- Sits between a sliding column's carriage plate and the two guide blocks on one rail; the column has two rails.
- Guide blocks: 44 mm wide, 190 mm between centres, each with four M5 threads 6 mm deep on 36 × 32 mm.
- Ball nut and screw supports between the rails stand up to 12.5 mm higher than the blocks' top faces. The carriage plate must pass over them.
- M5 × 30 screws come through the plate, 8.7 mm thick, with 1.6 mm washers.
- At each end of travel a 15 mm rubber buffer stands 137 mm from the midpoint, its axis 2.8 mm above the blocks' top faces. This part must meet it before the blocks' plastic end caps do, which reach 133.8 mm.
- Loads: about 200 N a block; 900 N on a buffer.
- 400 a year.

This part sets the carriage plate's height over two guide blocks, so both faces must be flat and parallel. I mill it from 6061 aluminium bar, both faces included.

Two things settle the thickness of 14.3 mm. It lifts the plate 1.8 mm clear of the ball nut. It also leaves the screws 30 − 1.6 − 8.7 − 14.3 = 5.4 mm in threads 6 mm deep, so they hold without bottoming.

One bar spans both blocks and is 274 mm long, so its ends land on the buffers 3.2 mm before the plastic caps would. The buffer overlaps the end face by about 10 of its 15 mm. The rest stands in front of the caps, and plain rubber, 20 mm long, gives those 3.2 mm at roughly 200 N, so at 900 N it would press the caps too. I therefore ask the buffers' designer for a steel disc, 15 mm across and 2 mm thick, bonded to each free end, with the buffer still 20 mm long in all. The buffer's axis meets this part's end face 2.8 mm in from its edge, so the disc is pressed flat on it and stays 3.2 mm off the caps, however far the rubber gives.

The width is the blocks' own 44 mm. Eight plain 5.5 mm holes let the screws find their threads.

The part in CadQuery (millimetres):

```python
"""Block spacer. Milled on both faces; it lifts the carriage plate clear of the ball screw, and the lower one's ends meet the buffers' steel discs."""

import cadquery as cq


def grid(across, along):
    return [(i * across / 2, j * along / 2) for i in (-1, 1) for j in (-1, 1)]


CLEAR = {3: 3.4, 4: 4.5, 5: 5.5, 6: 6.6, 8: 9, 10: 11}
RAIL20 = dict(block=(77.5, 44), holes=(36, 32))  # HGR20, HGH20CA
X_BLOCK_Y = (-243, -53)
SPACER = (274, 14.3)  # long, thick

(long, thick), span = SPACER, X_BLOCK_Y[1] - X_BLOCK_Y[0]
spacer = (
    cq.Workplane("XY")
    .box(long, RAIL20["block"][1], thick, centered=(True, True, False))
    .edges("|Z")
    .fillet(3)
    .faces(">Z")
    .workplane(origin=(0, 0, thick))
    .pushPoints([(x + side * span / 2, y) for side in (-1, 1) for x, y in grid(*RAIL20["holes"])])
    .hole(CLEAR[5])
)

result = spacer
```
